Shoulder link of a small humanoid: it joins the servo that swings the arm fore and aft to the one that lifts it sideways. Datum: the lifting axis, at the lifting servo's middle, in mm.

- Lifting servo: horn face 20.5 ahead, 22 across, four M2 on a 16 circle. Its back is 15.5 behind.
- Behind it, a flanged bearing, 10 outside and 4 wide, runs on a pin fixed to the servo's back.
- With the arm down, the case reaches 34.5 below the axis, and this end swings away from the chest. The case's upper corners sweep a radius of 17.4 about the axis.
- The swinging servo's horn faces the arm from the chest side, its axis square to the lifting axis and through the datum; 22 across, same screw circle. Screw heads are 2 high.
- The arm lifts from 0 to 120°.
- Torque: 1 N m about each axis.
- Six a year, left and right.

A U shape holds the lifting servo at both ends, so I start from 6061 channel, 44.45 mm wide with 1.7 mm walls, cut 24 mm long. That leaves 41 mm between the cheeks for the 36 mm from horn to back, plus the bearing's inner end.

The floor lies 25 mm from the axis. Screw heads on it reach in to 23 mm, and the servo's upper corners pass 5.6 mm clear of them. At 1 N m each of its four screws takes 1,000 / (4 x 8) = 31 N, so thin walls are enough, and each cheek has a 15 x 9 mm window.

The front cheek has the horn's holes and the rear one a 9.99 mm press seat. Both are rounded to 11 mm radius, and their tips are bevelled inside to lead the horn in. Turned over, the same fork fits the other shoulder.

The part in CadQuery (millimetres):

```python
"""Fork. For both shoulders; built with its hinge along y: horn in front, idler behind.

Its floor lies down here, at -z; in the robot it stands upright on the chest's side.
"""

import math
import cadquery as cq

M2_FREE = 2.2
TIGHT = 0.01
LEAD_IN = 0.3
TIP_LEAD = 0.8
CORNER = 2.0
HORN_D = 22.0
HORN_PCD = 16.0
HORN_EYE = 6.0
IDLER_D = 10.0
NARROW, WALL = 44.45, 1.7
CHEEK_R = HORN_D / 2
FORK_REACH, FORK_HALF, FORK_STOCK = 25.0, 12.0, 38.1
FORK_BASE = FORK_REACH + WALL


def tangent(point, centre, r, turn):
    """Where a line from the point touches the circle; turn is 1 or -1, for its two sides."""
    dx, dy = point[0] - centre[0], point[1] - centre[1]
    a = math.atan2(dy, dx) + turn * math.acos(r / math.hypot(dx, dy))
    return centre[0] + r * math.cos(a), centre[1] + r * math.sin(a)


def gap(x0, x1, y0, y1):
    """A milled opening between those edges, through both cheeks."""
    return (
        cq.Workplane("XZ")
        .center((x0 + x1) / 2, (y0 + y1) / 2)
        .rect(x1 - x0, y1 - y0)
        .extrude(NARROW, both=True)
        .edges("|Y")
        .fillet(CORNER)
    )


def horn_pattern(plane, depth):
    """Four screw holes round an eye, which is the way to the horn's centre screw."""
    return (
        plane.circle(HORN_EYE / 2)
        .polarArray(HORN_PCD / 2, 45, 360, 4)
        .circle(M2_FREE / 2)
        .extrude(depth)
    )


# The cheeks' outline, right across the fork
piece = (
    cq.Workplane("XZ")
    .moveTo(-FORK_HALF, -FORK_REACH)
    .lineTo(-FORK_HALF, -FORK_BASE)
    .lineTo(FORK_HALF, -FORK_BASE)
    .lineTo(FORK_HALF, -FORK_REACH)
    .lineTo(*tangent((FORK_HALF, -FORK_REACH), (0, 0), CHEEK_R, 1))
    .threePointArc((0, CHEEK_R), tangent((-FORK_HALF, -FORK_REACH), (0, 0), CHEEK_R, -1))
    .close()
    .extrude(NARROW / 2, both=True)
)

# The room between the cheeks, above the floor
piece = piece.cut(
    cq.Workplane("XY", origin=(0, 0, -FORK_REACH))
    .rect(4 * FORK_HALF, NARROW - 2 * WALL)
    .extrude(2 * FORK_STOCK)
)

# The idler's seat, with its mouth chamfered
piece = piece.cut(cq.Workplane("XZ").circle((IDLER_D - TIGHT) / 2).extrude(NARROW))
piece = piece.edges(cq.selectors.NearestToPointSelector((0, -NARROW / 2, 0))).chamfer(LEAD_IN)

# The horn's holes in the front cheek and in the floor, and the openings in the cheeks
piece = (
    piece.cut(horn_pattern(cq.Workplane("XZ", origin=(0, NARROW / 2, 0)), WALL))
    .cut(horn_pattern(cq.Workplane("XY", origin=(0, 0, -FORK_BASE)), WALL))
    .cut(gap(-7.5, 7.5, -21.5, -12.5))
)

# Bevelled tips lead a horn in between the two cheeks
for s in (-1, 1):
    inner = NARROW / 2 - WALL
    wedge = (
        cq.Workplane("YZ")
        .polyline([
            (s * inner, CHEEK_R - TIP_LEAD),
            (s * inner, CHEEK_R + 1),
            (s * (inner + TIP_LEAD + 1), CHEEK_R + 1),
        ])
        .close()
        .extrude(CHEEK_R / 2, both=True)
    )
    piece = piece.cut(wedge)

result = piece
```
